We need a durable seat for the floating rear bearing of a servo motor. The bearing is a 6309, 100 mm outside and 25 mm wide. It must slide lengthwise by some 0.3 mm as the motor warms, without creeping round.

Take the rear bracket's joint face as datum, depths running toward the encoder. The bearing lies from 0 to 25. A wave spring, 99.5 mm outside, works between 25 and 28 and pushes with 400 N; the bracket's own shoulder backs it at 28. The bracket is an aluminium casting whose hub is 120 mm outside. Radial load is about 2.1 kN, and the hub reaches 110 °C. We build 2,000 motors a year, one seat in each.

Left in bare aluminium, a 100 mm seat would open by about 100 × 11 × 10⁻⁶ × 90 = 0.1 mm more than the bearing when hot, and the outer ring would creep. A ring of steel C45 between them resists wear from the sliding and cuts that growth to a third. It does not quite grow with the bearing, since the aluminium squeezes it less when hot: with 6 mm of aluminium (71 GPa) round 4 mm of steel (210 GPa), the seat still opens by about 0.1 × 6 × 71 / (6 × 71 + 4 × 210) = 0.03 mm more. With 0.02 mm of play when cold, that makes 0.05 mm, or 0.07 mm with a bearing at its smallest, 0.015 mm under size. That is as in the loosest H8 seat: looser than the usual H7, but still allowed for a floating bearing under a light load that stands still.

It is turned from tube and knurled, and the bracket is cast round it. The outside is 108 mm, which leaves 6 mm of aluminium in the hub. The ring goes into the die with a bore of 99 mm, because the casting squeezes it as it cools. It is then bored in the bracket to 100.02 mm: a sliding fit with almost no play when cold. That makes the finished wall 4 mm.

The seat runs to 28 mm, so the bearing and the spring's rim both slide on steel, and the ring ends level with the bracket's shoulder. The spring's waves press on that shoulder, which is bare aluminium. At the open end it stands 0.5 mm past the datum, with a lead-in that widens to 102 mm to guide the bearing in.

CAD program (FreeCAD, mm):

```python
"""Bearing sleeve, as finished in the bracket. Its knurl, from z = 4 to 24, is not drawn."""

import FreeCAD as App
import Part
from FreeCAD import Vector

DIE_STOCK = 0.5
REAR_BEARING = (45, 100, 25)  # 6309, floating
WAVE_H = 3
SLEEVE_OD, SLEEVE_L = 108, REAR_BEARING[2] + WAVE_H  # cast in
SLEEVE_ID = REAR_BEARING[1] + 0.02  # H6, bored in the casting, in one chucking with the spigot that centres the bracket in the frame: the bearing slides in it


def half_section(points):
    """The half section through (diameter, z) points, to be revolved about z."""
    corners = [Vector(d / 2, 0, z) for d, z in points]
    return Part.Face(Part.makePolygon(corners + corners[:1]))


SLEEVE_OUTSIDE = [(SLEEVE_OD, -DIE_STOCK), (SLEEVE_OD, SLEEVE_L)]
SLEEVE_BORE = [(SLEEVE_ID + 2, -DIE_STOCK), (SLEEVE_ID, 1 - DIE_STOCK), (SLEEVE_ID, SLEEVE_L)]

sleeve = half_section(SLEEVE_OUTSIDE + SLEEVE_BORE[::-1]).revolve(Vector(0, 0, 0), Vector(0, 0, 1), 360)

result = sleeve
Part.show(result)
```
